- Job: ties a front post to a rear post of a small field rover. One pair carries an electronics shelf, another pair a water tank.
- Datum: the rear face of the front post, on the rail's axis.
- The rear post's face lies 440 mm behind the datum. Both posts are 20 mm square.
- An M5 screw comes through each post on the rail's axis and stands 16.1 mm out of its face.
- The shelf is bolted from above with M5 at 20 and 410 mm, the tank's cup at 142 mm. Both seats lie 10 mm above the axis, and these places may still shift in trials.
- Load: up to 40 N at mid-span.
- Under a hood, with some damp.
- Four a year.

The bolts from above may still move, so I want a rail that takes a nut anywhere along its length. A 20 mm slot profile in aluminium 6063-T6 does that and matches the posts' width. Its top also lies 10 mm above the axis, as the seats need.

The length is the gap itself, 440 mm, sawn square, because the end faces set the posts upright. The profile's core is tapped M5 at both ends, 20 mm deep, so the 16.1 mm of screw never bottoms.

Strength is no issue. 40 N at mid-span gives 4.4 N m. With a section modulus of about 730 mm³ that is about 6 MPa, and the rail sags by less than 0.2 mm. There are no cross holes, so one piece serves all four places.

The part in CadQuery (millimetres):

```python
"""Spine rail, drawn on end: the origin is the brief's datum, z runs to the rear post and y points up."""

import cadquery as cq

BAR, BAR_CORNER, BAR_CORE, BAR_TAP = 20, 1.5, 4.2, 20
HALF = BAR / 2
SLOT = [(3.1, 0), (3.1, 1.8), (5.6, 1.8), (5.6, 3.3), (2.8, 6.1)]  # half width, depth
POST_Y = (10, 470)
SPINE_L = POST_Y[1] - POST_Y[0] - BAR


def mirrored(half):
    """A whole outline from its right half."""
    return [*half, *((-x, y) for x, y in reversed(half) if x)]


def profile_bar(length):
    bar = cq.Workplane("XY").rect(BAR, BAR).extrude(length).edges("|Z").fillet(BAR_CORNER)
    slot = (
        cq.Workplane("XY")
        .polyline(mirrored([(u, depth - HALF) for u, depth in SLOT]))
        .close()
        .extrude(length)
    )
    for angle in (0, 90, 180, 270):
        bar = bar.cut(slot.rotate((0, 0, 0), (0, 0, 1), angle))
    return bar.cut(cq.Workplane("XY").circle(BAR_CORE / 2).extrude(length))


result = profile_bar(SPINE_L)
for z in (0, SPINE_L - BAR_TAP):
    result = result.cut(cq.Workplane("XY", origin=(0, 0, z)).circle(5 / 2).extrude(BAR_TAP))
```
